Behind a motor's rear wall a round circuit board reads a magnet on the shaft. This part holds the board in place. The datum is its seat, on a 0.8 mm steel cup against the wall; rearward is positive.
1. The wall has a 22 mm hole, true to the shaft, from -0.8 to -5.6 mm. The cup's hole is 22.2 mm.
2. A 14 mm magnet holder turns on the axis. The magnet's face is at 6.7 mm.
3. The board is 44 mm across and 1.6 mm thick. Its sensor hangs 1.1 mm below it and needs a 1.2 mm gap to the magnet.
4. Three M3 screws on a 34 mm circle pass through board and carrier into the wall.
5. The board must fit one way only, centred within 0.3 mm. Its locating holes can be drilled to suit.
6. The cup is 47 mm inside, with a 2.4 mm radius round its floor. The area reaches 100 °C.
7. 8,000 a year.

The height follows from the sensor: 6.7 + 1.2 + 1.1 = 9.0 mm from seat to board. Three posts of that height, 6.6 mm thick at the foot, take the screws, so tightening them cannot bend the board.

To centre the sensor, a ring of 21.8 mm reaches 3.3 mm forward, through the cup and 2.5 mm into the wall's hole. Two 1.5 mm dowels on the rim enter 1.7 mm holes in the board. Each fit allows 0.1 mm, so the sensor stays within 0.2 mm. The dowels stand at 0° and 190°, not opposite each other, so the board goes on the carrier only one way round. The carrier itself has a round ring, so with evenly spaced screws it would fit the wall three ways, and the board could sit 120° or 240° out. The screws therefore stand at 30°, 150° and 280°, not 270°: with the carrier turned by 120° or 240°, two of them miss their holes by 3 mm along the circle, far more than the holes' play. The designers of the wall, the cup and the board are asked to move their hole at 270° to 280° too, counted anticlockwise as seen from behind. Until all three have done so, the carrier cannot be screwed on, so it is not to be made before.

The ring's bore is 18.4 mm at its narrowest and clears the turning holder by 2.2 mm. The outside is 42 mm, within the 42.2 mm that the cup's radius leaves flat.

Glass-filled PBT stays stiff at 100 °C and does not disturb the magnet's field. Walls of about 1.8 mm and 1° of draft on the posts let a two-part mould form it without slides.

The model, in CadQuery:

```python
"""Encoder carrier."""

import math
import cadquery as cq

REAR_HOLE_D = 22
PLASTIC_DRAFT = 1
BOARD_T = 1.6
CARRIER_D, CARRIER_H, CARRIER_WALL, CARRIER_PILOT_L, POST_D = 42, 9, 1.8, 3.3, 6.6
ENCODER_PCD = 34
ENCODER_ANGLES = (30, 150, 280)  # unevenly spaced, so that the carrier fits the wall one way only
DOWEL_D = 1.5
DOWEL_ANGLES = (0, 190)
CLEAR = {2.5: 2.9, 3: 3.4, 4: 4.5, 5: 5.5}


def polar(radius, degrees):
    return radius * math.cos(math.radians(degrees)), radius * math.sin(math.radians(degrees))


def level(z):
    return cq.Workplane("XY", origin=(0, 0, z))


DOWEL_R = (CARRIER_D - CARRIER_WALL) / 2 - 0.1
ENCODER_SCREWS = [polar(ENCODER_PCD / 2, angle) for angle in ENCODER_ANGLES]

outer, pilot, wall = CARRIER_D / 2, REAR_HOLE_D / 2 - 0.1, CARRIER_WALL
carrier = (
    cq.Workplane("XZ")
    .polyline([
        (pilot - wall + 0.1, -CARRIER_PILOT_L),
        (pilot - 0.4, -CARRIER_PILOT_L),
        (pilot, 0.5 - CARRIER_PILOT_L),
        (pilot, 0),
        (outer, 0),
        (outer - 0.12, CARRIER_H),
        (outer - wall, CARRIER_H),
        (outer - wall - 0.15, wall),
        (pilot - wall + 0.2, wall),
    ])
    .close()
    .revolve(360, (0, 0, 0), (0, 1, 0))
    .edges("%CIRCLE")
    .filter(lambda e: abs(e.Center().z - wall) < 0.01 and e.radius() > pilot)
    .fillet(0.6)
)

posts = level(0).pushPoints(ENCODER_SCREWS).circle(POST_D / 2).extrude(CARRIER_H, taper=PLASTIC_DRAFT)
screw_holes = (
    level(CARRIER_H)
    .pushPoints(ENCODER_SCREWS)
    .circle(CLEAR[3] / 2 + 0.05)
    .extrude(-CARRIER_H, taper=PLASTIC_DRAFT * 0.6)
)
# two dowels centre the sensor and key the board
dowels = (
    level(CARRIER_H)
    .pushPoints([polar(DOWEL_R, angle) for angle in DOWEL_ANGLES])
    .circle(DOWEL_D / 2)
    .extrude(BOARD_T, taper=2 * PLASTIC_DRAFT)
)

result = carrier.union(posts).cut(screw_holes).union(dowels)
```
